Two of these rails form the sides of a small belt conveyor on a training bench. Students shift sensors and pushers along them, so M5 fixings must be possible anywhere on the top and the outer side.

From the rail's left end:
- Legs, 20 mm square with an M5 thread up the middle, stand under it at 10 and 698. The rail ends flush with them.
- Drive roller: axis at 680. Idler: axis at 33, to be moved 8 outward and 2 inward for belt tension.
- Both rollers have 10 mm necks that cross the rail at mid-height to bearings on its outer side.
- Load: about 20 N of brackets and cylinders, spread along it.

Yearly need: 400.

Fixings anywhere along two faces call for a slotted extrusion. A 20 × 20 profile in 6063 with a 6 mm slot in each face matches the legs, and is sawn to 708. With a section of about 7,300 mm⁴, 20 N spread over the 688 between legs bends it less than 0.2 mm.

The drive roller's neck passes through a 13.5 mm cross hole, 1.75 clear all round. For the idler the same width becomes a slot with its end centres at 25 and 35, which gives exactly the 8 out and 2 in. These openings take two thirds of the profile's height, but they lie close to the legs, where there is little bending.

Two 5.5 mm holes at 10 and 698 let long M5 screws run down through the rail into the legs. Hole positions come from a jig, the slot is routed, and the rail is anodised.

CAD program (CadQuery, mm):

```python
"""Conveyor rail, drawn standing on its left end: z runs along it from there, and y points up in use.

The constants ending in _X count from the middle of the bench, where the rail's left end is at -160.
"""

import cadquery as cq

PITCH = {2.5: 0.45, 3: 0.5, 4: 0.7, 5: 0.8, 6: 1, 10: 1.5}
CLEAR = {2.5: 2.9, 3: 3.4, 4: 4.5, 5: 5.5, 6: 6.6, 10: 10.5}
SLOT_6 = [(3, 0), (3, 1.6), (5.5, 1.6), (5.5, 3.4), (2.9, 6)]
POST = 20
RAIL_X = (-160, 548)
ROLLER_X, CONVEYOR_LEG_X = (RAIL_X[0] + 33, RAIL_X[1] - 28), (RAIL_X[0] + POST / 2, RAIL_X[1] - POST / 2)
RAIL_HOLE = 13.5
TAKE_UP, TAKE_UP_X = 10, ROLLER_X[0] - 3  # the idler's slot in the rails and its middle

length = RAIL_X[1] - RAIL_X[0]

rail = (
    cq.Workplane("XY")
    .box(POST, POST, length, centered=(True, True, False))
    .edges("|Z")
    .fillet(1.5)
    .faces(">Z")
    .workplane(origin=(0, 0, length))
    .hole(5 - PITCH[5])
)

# one T-slot in each face
mouth = [(-x, POST / 2 - deep) for x, deep in SLOT_6] + [(x, POST / 2 - deep) for x, deep in SLOT_6[::-1]]
t_slot = cq.Workplane("XY").polyline(mouth).close().extrude(length)
for angle in (0, 90, 180, 270):
    rail = rail.cut(t_slot.rotate((0, 0, 0), (0, 0, 1), angle))

# the drive roller's hole and the idler's slot
roller_hole = (
    cq.Workplane("YZ")
    .center(0, ROLLER_X[1] - RAIL_X[0])
    .circle(RAIL_HOLE / 2)
    .extrude(POST, both=True)
)
take_up_slot = (
    cq.Workplane("YZ")
    .center(0, TAKE_UP_X - RAIL_X[0])
    .slot2D(TAKE_UP + RAIL_HOLE, RAIL_HOLE, 90)
    .extrude(POST, both=True)
)

# the leg screws' holes
leg_holes = (
    cq.Workplane("XZ")
    .pushPoints([(0, x - RAIL_X[0]) for x in CONVEYOR_LEG_X])
    .circle(CLEAR[5] / 2)
    .extrude(POST, both=True)
)

result = rail.cut(roller_hole).cut(take_up_slot).cut(leg_holes)
```
